A leg brace holds the thigh in a leather cuff. This part lies between cuff and leg. Heights are from the knee axis.

- The cuff's inner face is two half circles joined by flats, with centres 31 mm apart front to back. Its radius is 55.5 mm at height 102 and grows 0.096 mm per mm.
- The cuff runs from 102 to 261 at the leg's middle. Its top edge rises 0.28 mm per mm toward the outer side.
- It opens at the front, toward the inner side, 147 degrees round from the back; the opening must stay usable.
- Eight rivet heads stand 0.4 mm proud of the cuff's inner face.
- The leg can spare 6 mm of radius at most.
- Worn against clothing or skin, with sweat, for up to two hours at a time.
- 100 a year.

The liner has to keep rivet heads and leather edges off the leg without taking much room. I use 4 mm foam, which covers the 0.4 mm heads and stays inside the 6 mm allowed.

It follows the cuff's cone, so it can be cut flat as one curved strip, wrapped in and glued. No moulded shape is needed.

The lower edge lies at 90 mm, 12 mm below the cuff, because the leather's edge would otherwise press into the thigh when the wearer sits. The top edge keeps the cuff's slope and stands 4 mm above it. The two ends stop short of each other at the front, leaving 5 mm at the bottom and 9 mm at the top, so the cuff still opens and can be drawn in a little by its straps.

The model, in build123d:

```python
"""Thigh liner."""

import functools
import math
from collections import namedtuple
from build123d import *

BAR_X = 7
SETBACK = 4                      # knee pivot behind the bars' centre line
HINGE_Y = 60  # each knee hinge from the leg's middle
POINT = 0.3                      # height of a drill's point over its diameter
THIGH_W = 20
THIGH_T = 6
SHANK_W = 16
SHANK_T = 5
SPLAY, SPLAY_AT = 5.5, 76        # the thigh bars lean out above the hinge
CRANK = 10
BAND_T, BAND_H, CUFF_T, LINER_T, STRAP_T, STRAP_W = 2, 35, 2, 4, 1.5, 25
SLANT, FALL = 0.28, 0.2          # rise of the thigh cuff's top edge toward the outer side; fall of the calf strap
LOW_BAND, TOP_BAND, CALF_BAND = 104, 216, 311
LOW_STRAP, TOP_STRAP, CALF_STRAP, KEEPER = 123, 234, 298, 176
SPLIT, KEEPER_AT, KEEPER_W = 147, 207, 38  # round the leg from the back, through the inner side
LOOP_PITCH = 11
TAB_SEAM = 36
SEAM_W, SEAM_DEPTH, SEAM_EDGE = 0.8, 0.3, 3.5  # the furrow that a row of stitches draws in a strap; its distance from the edge
PITCH = {2: 0.4, 2.5: 0.45, 3: 0.5, 4: 0.7, 5: 0.8, 6: 1, 8: 1.25}


def pilot(hole):
    """Diameter and full depth of the drill that starts a hole."""
    if hole.kind == "tap":
        pitch = hole.fine or PITCH[hole.d]
        return round(hole.d - pitch + 0.01, 1), hole.depth + 3 * pitch * hole.blind
    if hole.kind == "ream":
        return round(hole.d - 0.2, 1), hole.depth
    return hole.d, hole.depth


def turned(*outline):
    """The solid that an outline of (radius, z) sweeps about Z."""
    with BuildPart() as part:
        with BuildSketch(Plane.XZ):
            Polygon(*outline, align=None)
        revolve(axis=Axis.Z)
    return part.part


def drill(holes):
    """Cuts the holes from the part that is being built."""
    for hole in holes:
        r, (core, deep) = hole.d / 2, pilot(hole)
        mouth = [(hole.sink / 2, 0.6), (hole.sink / 2, 0), (r, r - hole.sink / 2)] if hole.sink else [(r, 0.6)]
        end = [(r, -hole.depth), (core / 2, -hole.depth)] * (deep > hole.depth) + [(r, -deep)] * (hole.kind == "ream") + [(core / 2, -deep), (0, -deep - POINT * core)] if hole.blind else [(r, -hole.depth - 0.6), (0, -hole.depth - 0.6)]
        add(turned((0, 0.6), *mouth, *end).moved(hole.at), mode=Mode.SUBTRACT)


Limb = namedtuple("Limb", "bar front back y radius at taper")
THIGH_LIMB = Limb(-SETBACK, -23, 8, 0, HINGE_Y - THIGH_T / 2 / math.cos(math.radians(SPLAY)), SPLAY_AT, math.tan(math.radians(SPLAY)))
CALF_LIMB = Limb(BAR_X, BAR_X - 16, BAR_X + 10, -CRANK / 2, HINGE_Y - SHANK_T / 2 - CRANK / 2, 0, 0)
Strip = namedtuple("Strip", "path t low high")
CUFF_D = -BAND_T - CUFF_T / 2
ON_CUFF = -BAND_T + STRAP_T / 2
FOLD_R, PLY = 2.3, STRAP_T + 0.7  # a fold's middle radius; from layer to layer, with the pile between


def girth(limb, z, out):
    return limb.radius + (z - limb.at) * limb.taper + out * math.hypot(1, limb.taper)


def off_circle(x, y, r, angle, along=0.0):
    """An end that leaves a circle at that angle, and runs on along the tangent."""
    c, s = math.cos(math.radians(angle)), math.sin(math.radians(angle))
    return x + r * c - along * s, y + r * s + along * c, 0


def band_path(limb, width):
    def path(z):
        r = girth(limb, z, -BAND_T / 2)
        return [(limb.bar - width / 2, limb.y - r, 0), (limb.back, limb.y, r), (limb.bar - width / 2, limb.y + r, 0)]
    return path


def cuff_path(limb, out):
    """Right round the leg, with the opening at the front."""
    def path(z):
        r = girth(limb, z, out)
        return [off_circle(limb.front, limb.y, r, SPLIT + 7, -4), (limb.front, limb.y, r), (limb.back, limb.y, r), (limb.front, limb.y, r), off_circle(limb.front, limb.y, r, SPLIT - 7, 4)]
    return path


def fold(limb, z, angle, along):
    """The middle of a loop's bar."""
    return off_circle(limb.front, limb.y, girth(limb, z, ON_CUFF + FOLD_R), angle, along)[:2]


def tab_path(limb, angle):
    """Sewn to the cuff, and folded back on itself round the loop."""
    def path(z):
        r, over = girth(limb, z, ON_CUFF), girth(limb, z, ON_CUFF + PLY)
        return [off_circle(limb.front, limb.y, r, angle - TAB_SEAM, -3), (limb.front, limb.y, r), (*fold(limb, z, angle, -LOOP_PITCH / 2), -FOLD_R), (limb.front, limb.y, -over), off_circle(limb.front, limb.y, over, angle - TAB_SEAM + 1, -3)]
    return path


def strap_path(limb, tail):
    """Sewn to the cuff, through the loop, and back on its own hook and loop; then its tail."""
    def path(z):
        r = girth(limb, z, ON_CUFF)
        return [off_circle(limb.front, limb.y, r, 245, 3), (limb.front, limb.y, -r), (*fold(limb, z, SPLIT, LOOP_PITCH / 2), FOLD_R), (limb.front, limb.y, girth(limb, z, ON_CUFF + PLY)), *tail(z)]
    return path


def over_bar(limb, z, middle, width, t):
    """The two turns that take a strap over the outer bar."""
    y = limb.y - girth(limb, middle, t + STRAP_T / 2 + 0.05) + 7
    return [(limb.bar + s * width / 2, y, 7 + (z - middle) * limb.taper) for s in (-1, 1)]


def top_tail(z):
    r = girth(THIGH_LIMB, z, STRAP_T / 2 + 0.05)
    return [*over_bar(THIGH_LIMB, z, TOP_STRAP + 30, THIGH_W, THIGH_T), (THIGH_LIMB.back, 0, r), off_circle(THIGH_LIMB.back, 0, r, 306, 42)]


def low_tail(z):
    """Lies over the front edge of the motor unit."""
    turn = (-36, -111, 7 + (z - LOW_STRAP) * THIGH_LIMB.taper)
    return [turn, off_circle(*turn, 256, 16)]


def calf_tail(z):
    turns = over_bar(CALF_LIMB, z, z, SHANK_W, SHANK_T)
    return [*turns, off_circle(*turns[-1], 289, 29)]


def level(z):
    return z, 0, 0


def outward_up(z):
    return z, 0, -SLANT


def backward_down(z):
    return z + FALL * BAR_X, -FALL, 0


STRIPS = {
    "lower_thigh_band": Strip(band_path(THIGH_LIMB, THIGH_W), BAND_T, level(LOW_BAND), level(LOW_BAND + BAND_H)),
    "upper_thigh_band": Strip(band_path(THIGH_LIMB, THIGH_W), BAND_T, outward_up(TOP_BAND), outward_up(TOP_BAND + BAND_H)),
    "calf_band": Strip(band_path(CALF_LIMB, SHANK_W), BAND_T, level(CALF_BAND), level(CALF_BAND + BAND_H)),
    "thigh_cuff": Strip(cuff_path(THIGH_LIMB, CUFF_D), CUFF_T, level(LOW_BAND - 2), outward_up(TOP_STRAP + STRAP_W + 2)),
    "thigh_liner": Strip(cuff_path(THIGH_LIMB, CUFF_D - (CUFF_T + LINER_T) / 2), LINER_T, level(LOW_BAND - 14), outward_up(TOP_STRAP + STRAP_W + 6)),
    "calf_cuff": Strip(cuff_path(CALF_LIMB, CUFF_D), CUFF_T, level(CALF_BAND - 14), level(CALF_BAND + BAND_H + 1)),
    "calf_liner": Strip(cuff_path(CALF_LIMB, CUFF_D - (CUFF_T + LINER_T) / 2), LINER_T, level(CALF_BAND - 20), level(CALF_BAND + BAND_H + 9)),
    "upper_thigh_strap": Strip(strap_path(THIGH_LIMB, top_tail), STRAP_T, outward_up(TOP_STRAP), outward_up(TOP_STRAP + STRAP_W)),
    "lower_thigh_strap": Strip(strap_path(THIGH_LIMB, low_tail), STRAP_T, level(LOW_STRAP), level(LOW_STRAP + STRAP_W)),
    "calf_strap": Strip(strap_path(CALF_LIMB, calf_tail), STRAP_T, backward_down(CALF_STRAP), backward_down(CALF_STRAP + STRAP_W)),
    "upper_thigh_tab": Strip(tab_path(THIGH_LIMB, SPLIT), STRAP_T, outward_up(TOP_STRAP), outward_up(TOP_STRAP + STRAP_W)),
    "lower_thigh_tab": Strip(tab_path(THIGH_LIMB, SPLIT), STRAP_T, level(LOW_STRAP), level(LOW_STRAP + STRAP_W)),
    "calf_tab": Strip(tab_path(CALF_LIMB, SPLIT), STRAP_T, backward_down(CALF_STRAP), backward_down(CALF_STRAP + STRAP_W)),
    "keeper_tab": Strip(tab_path(THIGH_LIMB, KEEPER_AT), STRAP_T, level(KEEPER), level(KEEPER + KEEPER_W)),
}


def course(circles):
    """The straights and arcs round the circles: each is (point and heading at a fraction of it, angle turned)."""
    headings = [math.atan2(b[1] - a[1], b[0] - a[0]) - math.asin((b[2] - a[2]) / math.dist(a[:2], b[:2])) for a, b in zip(circles, circles[1:])]
    touch = lambda c, h: Vector(c[0] + c[2] * math.sin(h), c[1] - c[2] * math.cos(h))
    runs = []
    for k, h in enumerate(headings):
        a, b = touch(circles[k], h), touch(circles[k + 1], h)
        runs.append((lambda f, a=a, b=b, h=h: (a + (b - a) * f, h), 0))
        if k + 1 < len(headings):
            c = circles[k + 1]
            turn = math.copysign((headings[k + 1] - h) * math.copysign(1, c[2]) % math.tau, c[2])
            runs.append((lambda f, c=c, h=h, turn=turn: (touch(c, h + turn * f), h + turn * f), turn))
    return runs


def rulings(strip):
    """For each run of a strip: (its two edge points and its left-hand normal at a fraction of it, angle turned)."""
    z0, z1 = strip.low[0], strip.high[0]

    def across(below, above, f):
        (a, heading), (b, _) = below(f), above(f)
        a, way = a + Vector(0, 0, z0), b - a + Vector(0, 0, z1 - z0)
        ends = [a + way * ((z + gx * a.X + gy * a.Y - a.Z) / (way.Z - gx * way.X - gy * way.Y)) for z, gx, gy in (strip.low, strip.high)]
        return *ends, way.cross(Vector(math.cos(heading), math.sin(heading))).normalized()
    return [(functools.partial(across, below, above), turn) for (below, turn), (above, _) in zip(course(strip.path(z0)), course(strip.path(z1)))]


CROSS_SEAMS = {"upper_thigh_strap": [(5, 0.55), (-1, 0.5)], "lower_thigh_strap": [(5, 0.95), (-1, 0.1)], "calf_strap": [(-3, 0.5), (-1, 0.4)]}


def edge_seams(a, b):
    """Where the two long seams cross the line from one edge of a strap to the other."""
    inward = (b - a).normalized() * SEAM_EDGE
    return a + inward, b - inward


def strip_section(a, b, n, t, stitched):
    up = (b - a).normalized()
    furrows = [seam - up * k * SEAM_W / 2 - n * (t / 2 - SEAM_DEPTH * (k == 0)) for seam in edge_seams(b, a) for k in (-1, 0, 1)]
    return [a + n * t / 2, b + n * t / 2, b - n * t / 2, *furrows * stitched, a - n * t / 2]


NOTCH_W, NOTCH_L = SHANK_W + 2, 20
name = "thigh_liner"
holes = ()
notches = ()
tail = 0

strip, skins, rims = STRIPS[name], [], []
runs = rulings(strip)
for across, turn in runs:
    count = 2 + math.ceil(abs(turn) / 0.2) + bool(turn)
    corners = [strip_section(*across(k / (count - 1)), strip.t, name in CROSS_SEAMS) for k in range(count)]
    rails = [Edge.make_spline(list(points), parameters=list(range(count))) for points in zip(*corners)]
    skins += [Face.make_surface_from_curves(rail, rails[k - 1]) for k, rail in enumerate(rails)]
    rims += [corners[0], corners[-1]]
with BuildPart() as part:
    add(Solid(Shell(skins + [Face(Wire.make_polygon(rim)) for rim in (rims[0], rims[-1])])).fix())
    if tail:
        a, b, n = runs[-1][0](1)
        end = Plane(a, x_dir=a - runs[-1][0](0)[0], z_dir=-n)
        x, y, _ = end.to_local_coords(b)
        with BuildSketch(end) as offcuts:
            Polygon((-2 * tail, 0), (0, 0), (x, y), (x - 2 * tail, y), align=None)
            offset(amount=0.01, kind=Kind.INTERSECTION)
            add(offcuts.face().fillet_2d(tail, offcuts.vertices().sort_by(Axis.X)[-2:]), mode=Mode.SUBTRACT)
        extrude(amount=strip.t, both=True, mode=Mode.SUBTRACT)
    for run, fraction in CROSS_SEAMS.get(name, ()):
        a, b, n = runs[run][0](fraction)
        start, stop = edge_seams(a, b)
        with BuildSketch(Plane(start - n * strip.t / 2, x_dir=n, z_dir=b - a).offset(SEAM_W)):
            Polygon((SEAM_DEPTH, 0), (-SEAM_DEPTH, SEAM_W), (-SEAM_DEPTH, -SEAM_W), align=None)
        extrude(amount=(stop - start).length - 2 * SEAM_W, mode=Mode.SUBTRACT)
    for at in notches:
        with BuildSketch(Plane(at)):
            with Locations((0, -NOTCH_L / 2)):
                SlotCenterToCenter(NOTCH_L, NOTCH_W, rotation=90)
        extrude(amount=2 * SHANK_T, both=True, mode=Mode.SUBTRACT)
    drill(holes)

result = part.part
```
